Design the chassis of a 16 kg, 2U rack supply. It carries nearly everything inside and is the common earth. Origin: mid-width, outer rear face, underside; x is right seen from the rear, y forward, z up, in mm.

- Cover: 432 wide inside, underside at z 86.5. M3 screws on both sides at (y,z) (13,70), (40,13), (190,13), (340,13). Its 4 mm pins at (100,75) come down from above.
- Cover vents, z 23–73: left y 264–310, right y 204–346.
- Front panel at y 367: M4 screws at x ±206.5, z 14/34/54/74, and at x −130 and 60, z 10.5.
- Rear, (x,z): mains inlet, 20 mm body (−156.5,42); insulated terminals, 24 mm clear (60,42), (156.5,42), each of these three held by four M2.5 screws on a 21.5 mm square; D-sub 9 ports (−57.5,60), (−57.5,31.5); M4 earth screw (−205,8).
- Floor: 41 M3 and M4 fixings, the transformer's at x 67/197, y 146.5/266.5. Left wall: four M4.

Another unit sits directly below. Pull at one side: 160 N. Indoors; 300 a year.

At 300 a year a press tool doesn't pay, so this is 1.5 mm galvanised sheet, laser-cut, bent and powder-coated, with the earth points masked. Floor, sides and rear wall are one piece, so no joint lies between the earth points.

The outside is 431.2 mm wide, which leaves 0.4 mm a side in the cover for bends and paint. The rear wall has 22 mm tabs in line with the sides. The first cover screw on each side passes through a tab and ties the wall. A 12 mm lip stiffens its top edge.

Flanges 22 mm wide and 77 mm high take the front panel. A pull gives 160 N × 8.4 mm / 29 mm³ = 46 MPa at the bend. A lip 360 mm wide ties the floor's front edge to the panel. It is 17.5 mm high, which puts the centres of its two M4 clinch nuts 7 mm from its edge; they need 6.9 mm, or the edge bulges as they are pressed in. A lip of 16 mm would leave them 5.5 mm. The higher lip stands in the way of the panel's display board, whose lower edge is at z 16, so the panel goes in 3 mm high, before the cover, and is let down once the board is past the lip. The board's place is 11.5 mm behind the lip, which leaves room for that.

The floor holes are seats for fasteners pressed in flush, so none stands out towards the unit below. Notches 5 mm wide, open at the top, receive the cover's pins. Air leaves through one plain window a side, behind the cover's slots.

The model, in CadQuery:

```python
"""Pan."""

import cadquery as cq

WIDTH, HEIGHT, DEPTH = 435, 88, 367
SHEET, BEND_R = 1.5, 1.5
MID_Z = HEIGHT / 2
COVER_PLAY = 0.4  # a side, for two bends and their paint
PAN_X, SIDE_H = WIDTH / 2 - SHEET - COVER_PLAY, 83
SEAM, LIP, RELIEF = 0.5, 12, 2
CORNER = 3.2  # the rear wall's corners are open as far as its bends reach
FLANGE_W, FLANGE_Z, SIDE_END, TAB_L, FRONT_LIP = 22, 6, DEPTH - 5, 22, (360, 17.5)  # the lip's M4 clinch nuts need 6.9 to its edge
COVER_SCREWS = [(13, 70), (40, 13), (190, 13), (340, 13)]  # (y, z); the first ties in the rear wall's tab
COVER_PIN_AT, PIN_NOTCH = (100, 75), 5  # the cover sits one way round only, and must rise 10 before it can slide
VENT_PITCH = 8
EXHAUSTS = [(-1, (287, 48), 6), (1, (275, 48), 18)]
EXHAUST_H = 50
PANEL_SCREWS = [(x, z) for x in (-206.5, 206.5) for z in range(14, 75, 20)] + [(-130, 10.5), (60, 10.5)]
M2_5_CLEAR = 2.9
CLINCH_M3 = 4.2
CLINCH_M4 = 5.4
STANDOFF_M4 = 7.1
ROW_Z = 42
INLET, POST, SOCKET, EARTH = (-156.5, ROW_Z), (60, ROW_Z), (156.5, ROW_Z), (-205, 8)
PORT_X = -57.5
PORTS = [(PORT_X, 60), (PORT_X, 31.5)]
PORT_CUT = (18.5, 11.5)
JACK_PITCH = 25
INLET_HOLE = 21
PLATE_PITCH = 21.5
TERMINAL_HOLE = 24
SINK_X = -35
SINK_Y = 200
SINK_STUDS = [(SINK_X + x, SINK_Y + y) for x in (-87, 87) for y in (-80, 80)]
BRACKET_STUDS = [(SINK_X + x, y) for x in (-97, 97) for y in (308, 323)]
STANDOFF_H = 8
INPUT_AT = (-171, 125, STANDOFF_H)
INPUT_HOLES = [(x, y) for x in (-32, 32) for y in (-80, 0, 80)]
CONTROL_AT = (-50, 57, STANDOFF_H)
CONTROL_HOLES = [(x, y) for x in (-60, 60) for y in (-30, 30)]
AUX_AT, AUX_EARS = (-171, 292), [(-31, 0), (31, 0)]
DIVIDER_AT, DIVIDER_EARS = (186, 70), [(0, -31), (0, 31)]
SENSOR_AT = (130, 15)
SENSOR_EARS = [(-14, 0), (14, 0)]
REACTOR_AT = (75, 56)
REACTOR_EARS = [(x, y) for x in (-32, 32) for y in (-23.5, 23.5)]
WALL_BOND = (66, 40)
FLOOR_BONDS = [(-196, 345), (78, 14), (80, 100)]
ANCHOR_REACH = 10
WALL_ANCHORS, FLOOR_ANCHORS = [(y, 62) for y in (82, 164, 246)], [(x, 8.5) for x in (-135, -80, -20)]
TANK_POST_AT = (82, 292)
CORE_AT = (132, 206.5, MID_Z)
SADDLE_PITCH = 120
SADDLE_SPAN = 130
SADDLE_X = [CORE_AT[0] + side * SADDLE_SPAN / 2 for side in (-1, 1)]
SADDLE_SCREWS = [(x, CORE_AT[1] + side * SADDLE_PITCH / 2) for x in SADDLE_X for side in (-1, 1)]
CHOKE_AT = (152, 313)
CHOKE_POSTS = [(-50, 0), (50, 0)]
HALF = SHEET / 2


def about(centre, points):
    """Points given about a centre, in the centre's own frame."""
    x, y, *_ = centre
    return [(x + i, y + j) for i, j in points]


UNIT_STUDS = about(AUX_AT, AUX_EARS) + about(DIVIDER_AT, DIVIDER_EARS) + about(REACTOR_AT, REACTOR_EARS) + about(SENSOR_AT, SENSOR_EARS)
CHOKE_STUDS = about(CHOKE_AT, CHOKE_POSTS)
FLOOR_STUDS = SINK_STUDS + BRACKET_STUDS + UNIT_STUDS + CHOKE_STUDS + FLOOR_BONDS + [TANK_POST_AT] + about((0, ANCHOR_REACH), FLOOR_ANCHORS)
WALL_STUDS = [WALL_BOND] + about((0, ANCHOR_REACH), WALL_ANCHORS)
BOARD_POSTS = about(INPUT_AT, INPUT_HOLES) + about(CONTROL_AT, CONTROL_HOLES)
PLATE_HOLES = [(i * PLATE_PITCH / 2, j * PLATE_PITCH / 2) for i in (-1, 1) for j in (-1, 1)]
FLANGE_SCREWS = [p for centre in (INLET, POST, SOCKET) for p in about(centre, PLATE_HOLES)]
JACK_HOLES = [(-JACK_PITCH / 2, 0), (JACK_PITCH / 2, 0)]
JACKS = [p for port in PORTS for p in about(port, JACK_HOLES)]


def folded(section, *points):
    """The section of bent sheet along its middle line."""
    radius = BEND_R + HALF
    path = [cq.Vector(*p) for p in points]
    for line in (path, path[::-1]):  # up one face of the sheet, back down the other
        runs = [(b - a).normalized() for a, b in zip(line, line[1:])]
        sides = [cq.Vector(-run.y, run.x) * HALF for run in runs]
        start, end = line[0] + sides[0], line[-1] + sides[-1]
        draw = section.moveTo if line is path else section.lineTo
        section = draw(start.x, start.y)
        for i, corner in enumerate(line[1:-1]):
            a = corner - runs[i] * radius + sides[i]
            b = corner + runs[i + 1] * radius + sides[i + 1]
            section = section.lineTo(a.x, a.y).tangentArcPoint((b.x, b.y), relative=False)
        section = section.lineTo(end.x, end.y)
    return section.close()


def discs(plane, points, d):
    return cq.Workplane(plane).pushPoints(points).circle(d / 2)


wall_x, wall_top, side_start = PAN_X - HALF, HEIGHT - SHEET - SEAM - HALF, TAB_L + RELIEF

# floor and side walls
pan = folded(
    cq.Workplane("XZ", origin=(0, side_start, 0)),
    (-wall_x, SIDE_H), (-wall_x, HALF), (wall_x, HALF), (wall_x, SIDE_H),
).extrude(-(SIDE_END - side_start))

# rear wall and its top lip
pan = pan.union(
    folded(
        cq.Workplane("YZ"),
        (side_start, HALF), (HALF, HALF), (HALF, wall_top), (LIP, wall_top),
    ).extrude(PAN_X - CORNER, both=True)
)

# its tabs, in line with the side walls
pan = pan.union(
    folded(
        cq.Workplane("XY", origin=(0, 0, CORNER)),
        (-wall_x, TAB_L), (-wall_x, HALF), (wall_x, HALF), (wall_x, TAB_L),
    ).extrude(wall_top + HALF - 2 * CORNER)
)

# front lip
pan = pan.union(
    folded(
        cq.Workplane("YZ"),
        (SIDE_END, HALF), (DEPTH - HALF, HALF), (DEPTH - HALF, FRONT_LIP[1]),
    ).extrude(FRONT_LIP[0] / 2, both=True)
)

# flanges for the front panel
for side in (-1, 1):
    pan = pan.union(
        folded(
            cq.Workplane("XY", origin=(0, 0, FLANGE_Z)),
            (side * wall_x, SIDE_END), (side * wall_x, DEPTH - HALF), (side * (PAN_X - FLANGE_W), DEPTH - HALF),
        ).extrude(SIDE_H - FLANGE_Z)
    )

# rear openings
pan = (
    pan.cut(discs("XZ", [INLET], INLET_HOLE).extrude(-SHEET))
    .cut(discs("XZ", [POST, SOCKET], TERMINAL_HOLE).extrude(-SHEET))
    .cut(discs("XZ", FLANGE_SCREWS, M2_5_CLEAR).extrude(-SHEET))
    .cut(discs("XZ", [EARTH], CLINCH_M4).extrude(-SHEET))
    .cut(discs("XZ", JACKS, 3.2).extrude(-SHEET))
)
for port in PORTS:
    pan = pan.cut(cq.Workplane("XZ").center(*port).rect(*PORT_CUT).extrude(-SHEET).edges("|Y").fillet(1))

# seats of the clinch studs and standoffs
pan = (
    pan.cut(discs("XY", BOARD_POSTS, CLINCH_M3).extrude(SHEET))
    .cut(discs("XY", SADDLE_SCREWS, STANDOFF_M4).extrude(SHEET))
    .cut(discs("XY", FLOOR_STUDS, 4).extrude(SHEET))
)

for side, at, slots in EXHAUSTS:
    pan = pan.cut(
        cq.Workplane("YZ").center(*at).rect(slots * VENT_PITCH, EXHAUST_H)
        .extrude(side * PAN_X).edges("|X").fillet(3)
    )

# seats of the studs in the left wall
pan = pan.cut(discs("YZ", WALL_STUDS, 4).extrude(-PAN_X))

# seats of the cover nuts, notches for its pins
pan = pan.cut(discs("YZ", COVER_SCREWS, CLINCH_M3).extrude(PAN_X, both=True))
pan = pan.cut(
    cq.Workplane("YZ").center(COVER_PIN_AT[0], SIDE_H)
    .slot2D(2 * (SIDE_H - COVER_PIN_AT[1]) + PIN_NOTCH, PIN_NOTCH, 90)
    .extrude(PAN_X, both=True)
)

pan = pan.cut(
    cq.Workplane("XZ", origin=(0, DEPTH, 0)).pushPoints(PANEL_SCREWS).circle(CLINCH_M4 / 2).extrude(SHEET)
)

result = pan
```
